- Guards the outside of the right track where the chain turns up from the hull, on a crawler that bumps along welds up to 4 mm high.
- Positions in mm: x forward of the vehicle's middle, y above the steel.
- It sits on the outer face of a slide shoe. M3 countersunk screws at (69.4, 30) and (77.4, 30) pass through it and the shoe into the frame.
- A pan-head bolt, 5.6 across, stands on the same face at (61.5, 15.5) and must stay reachable.
- A loose-fitting shoe hangs on a 3 mm dowel at (68, 23), whose end lies 1 below the face.
- The chain's tabs run 0.3 below the face. The tread's outside follows a 20 radius about (61.5, 20), then climbs forward at 48°.
- The tread must touch the steel and any obstacle first.
- Sea water and knocks; 20 a year.

What matters is the outline, so this is a laser-cut plate of 3 mm 6061, countersunk for its two M3 screws and black anodised.

The front edge runs parallel to the climbing chain. It covers the pins but stays 3.4 mm inside the tread's surface, and the lower corner about 1 mm, so the rubber meets an obstacle before the aluminium does. The lower edge lies 5 mm above the steel and clears a 4 mm weld.

Behind, the plate narrows to a strip between y 5 and 11, with a step at x 65. This leaves the pan-head bolt free, 0.7 mm from the nearest edge. The plate does cover the end of the dowel, and so keeps it from working out.

The inside corners have a radius of 3.3 mm and the upper outside corners 2 mm. The countersinks make the plate right-handed.

CAD program (CadQuery, mm):

```python
"""Right front plate."""

import cadquery as cq

CLEAR = {2: 2.4, 2.5: 2.9, 3: 3.4, 4: 4.5, 6: 6.4}
SINK = {2: 4.5, 3: 6.3, 4: 9.4}  # countersinks for countersunk screws, ISO 15065
CUTTER_R = 3.3  # radius of the inside corners
PLATE_T = 3
FRONT_PLATE = ((53.5, 5), (73, 5), (73, 8), (91, 28), (87, 34), (65, 34), (65, 11), (53.5, 11))  # its corner lies inside the tread
FRONT_PLATE_SCREWS = ((69.4, 30), (77.4, 30))


def corner(k):
    return cq.selectors.NearestToPointSelector((*FRONT_PLATE[k], PLATE_T / 2))


plate = (
    cq.Workplane("XY")
    .polyline(FRONT_PLATE)
    .close()
    .extrude(PLATE_T)
    .edges(corner(2) + corner(6))
    .fillet(CUTTER_R)
    .edges(corner(3) + corner(4) + corner(5))
    .fillet(2)
    .faces(">Z")
    .workplane(origin=(0, 0, PLATE_T))
    .pushPoints(FRONT_PLATE_SCREWS)
    .cskHole(CLEAR[3], SINK[3], 90)
)

result = plate
```
